- Roof of a racing quadcopter, 2,000 a year. A battery and an action camera are strapped on it, pressing down with 22 N at full thrust.
- Datum: craft centre, nose toward -y.
- It's screwed to eight M3 standoffs at (±11.9, -69.6), (±12.5, ±25) and (±9.5, 65.5). Screw heads are 5.7 mm across.
- Two upright plates below, 2 mm thick with inner faces 21.8 mm apart, each send up 5.2 mm long tabs at y -31.5 and -63.3.
- Between them a camera with a 14 mm lens tilts up to 45° on a screw at y -51.5 ± 2, 20 mm below this part; its view past the nose should stay open.
- Propeller discs of 127 mm, centred at (±79.5, ±79.5), may turn level with this part and must clear it by 1 mm.
- Weight counts, as it sits high.

The propellers set the width at the nose. There the plate reaches only 2.9 mm beyond each screw centre, just past the rim of a 5.7 mm head, and the discs clear it by 2.0 mm.

The load is light. As a beam over the 50 mm between the inner standoffs, 22 N gives 275 N mm. Beside the middle window two strips of 5.7 mm remain, and in 2 mm sheet with broken rims they see 37 MPa. Carbon fibre in epoxy, rated at 600 MPa, has ample reserve, so I open an X-shaped window there, with diamonds and triangles fore and aft, to save mass.

A recess between the nose ears, 18 mm wide at its mouth and running back to y -60, opens the view in front of the tilted lens. The tail ends in a V notch.

The tab slots are 2.1 x 5.24 mm with relieved corners, their side play outboard. The plate is drilled and routed, 141 x 31 mm, with swells at the inner screws. Raw from the router, its rims would be sharp enough to chafe through the battery strap and cut hands, so the outline and windows are broken by 0.2 mm on both faces. The slots stay square, as the tabs fill them. At the nose ears this leaves 2.7 mm of flat beyond the screw centre, so the heads overhang it by 0.15 mm; they still bear on the flat between there and the 3.2 mm hole.

The part in CadQuery (millimetres):

```python
"""Top plate. The roof of the cage; the battery is strapped on it."""

import cadquery as cq

PLATE_T = 2
EDGE_BREAK = 0.2  # on the rims of the outline and windows, for hands and the battery strap
M3_CLEAR = 3.2
NOSE_X, NOSE_Y = 11.9, -69.6
INNER_X, INNER_Y = 12.5, 25
TAIL_X, TAIL_Y = 9.5, 65.5
EAR_R, NOSE_EAR_R = 3.1, 2.9  # plate left round a standoff screw
CAMERA_W = 21.8
CAMERA_X = (CAMERA_W + PLATE_T) / 2
TAB_YS = (-31.5, -63.3)
TAB_L = 5.2
TAB_END_PLAY = 0.04  # a push fit along the slot
TAB_SIDE_PLAY = 0.1  # for the sheet's thickness; it lies outboard, and the camera's screws draw the tabs against the inner walls
SLOT_RELIEF_R = 0.6  # lets a square tab into a routed slot
TOP_HALF_W, TOP_NECK_HALF_W = 15.2, 14.1
NOSE_HALF_W = NOSE_X + NOSE_EAR_R
TOP_EDGE = [
    (5.2, -60, 7.5), (NOSE_X - NOSE_EAR_R, -67.6, 5),  # camera recess
    (NOSE_X - NOSE_EAR_R, NOSE_Y - NOSE_EAR_R, 2.8), (NOSE_HALF_W, NOSE_Y - NOSE_EAR_R, 2.8),  # nose ear
    (NOSE_HALF_W, -59, 2), (TOP_NECK_HALF_W, -57.8, 2), (TOP_NECK_HALF_W, -39.6, 2), (TOP_HALF_W, -38, 2),  # neck
    (TOP_HALF_W, -30, 4), (INNER_X + EAR_R, -28.6, 4), (INNER_X + EAR_R, -22.6, 4), (TOP_HALF_W, -21.2, 4),  # swell at the front screw
    (TOP_HALF_W, 21.2, 3), (INNER_X + EAR_R, 22.4, 4), (INNER_X + EAR_R, 26.2, 3), (14.9, 27.8, 3),  # swell at the rear screw
    (TAIL_X + EAR_R, TAIL_Y + EAR_R, 3), (TAIL_X - EAR_R, TAIL_Y + EAR_R, 3),  # tail ear
    (5.8, 61.2, 5), (0, 50.9, 1.8),  # V notch
]
FRONT_DIAMOND = [(0, -39.3, 1.5), (6.9, -27.8, 3.5), (0, -22.9, 2.5)]
REAR_DIAMOND = [(0, 19.4, 3.5), (7.8, 25.3, 3.2), (0, 39.4, 1.8)]
FRONT_TRIANGLE = [(2.2, -48, 1.5), (6.6, -56.5, 1.5), (9.5, -56.5, 1.2), (9.5, -40.3, 2.2), (6, -40.3, 1.5)]
REAR_TRIANGLE = [(1.7, 45.5, 1.1), (8.2, 35, 1.5), (10.6, 35, 1.1), (8.5, 54.5, 1.1), (6.3, 54.5, 1.1)]
X_WINDOW_QUARTER = [(0, 8.7, 4), (9.5, 13.9, 1.5), (9.3, 4.2, 2.5), (5.4, 1.7, 2)]
STANDOFF_SPOTS = [(side * x, y) for x, y in ((NOSE_X, NOSE_Y), (INNER_X, -INNER_Y), (INNER_X, INNER_Y), (TAIL_X, TAIL_Y)) for side in (-1, 1)]
TAB_SPOTS = [(side * (CAMERA_X + TAB_SIDE_PLAY / 2), y) for y in TAB_YS for side in (-1, 1)]


def across_y(corners):
    """The same corners on the other side of the y axis, in the opposite order."""
    return [(-x, y, r) for x, y, r in reversed(corners) if x]


def across_x(corners):
    """The same corners on the other side of the x axis, in the opposite order."""
    return [(x, -y, r) for x, y, r in reversed(corners) if y]


def symmetric(half):
    """A right half and its mirror image."""
    return half + across_y(half)


def rounded(corners):
    """A face inside straight edges, each corner with its own radius."""
    points = [(x, y) for x, y, _ in corners]
    sketch = cq.Sketch().polygon(points + points[:1])
    for x, y, radius in corners:
        sketch = sketch.reset().vertices(cq.selectors.NearestToPointSelector((x, y, 0))).fillet(radius)
    return sketch.reset()


def tab_slot():
    """The slot for one tab, its corners relieved so that a square tab enters."""
    width, length = PLATE_T + TAB_SIDE_PLAY, TAB_L + TAB_END_PLAY
    inset = 1.3 * SLOT_RELIEF_R
    return (
        cq.Sketch()
        .rect(width, length)
        .rarray(width - inset, length - inset, 2, 2)
        .circle(SLOT_RELIEF_R)
        .reset()
        .clean()
    )


def cage_windows():
    """The diamonds and triangles."""
    windows = [symmetric(FRONT_DIAMOND), symmetric(REAR_DIAMOND), FRONT_TRIANGLE, across_y(FRONT_TRIANGLE), REAR_TRIANGLE, across_y(REAR_TRIANGLE)]
    return [rounded(window) for window in windows]


outline = rounded(symmetric(TOP_EDGE))
windows = cage_windows() + [rounded(symmetric(X_WINDOW_QUARTER + across_x(X_WINDOW_QUARTER)))]
plate = (
    cq.Workplane("XY")
    .placeSketch(outline)
    .extrude(PLATE_T)
    .cut(cq.Workplane("XY").placeSketch(*windows).extrude(PLATE_T))
    .faces("|Z")
    .edges()
    .chamfer(EDGE_BREAK)
    # the tab slots and screw holes keep sharp rims
    .pushPoints(TAB_SPOTS)
    .placeSketch(tab_slot())
    .cutBlind(PLATE_T)
    .pushPoints(STANDOFF_SPOTS)
    .circle(M3_CLEAR / 2)
    .cutBlind(PLATE_T)
)

result = plate
```
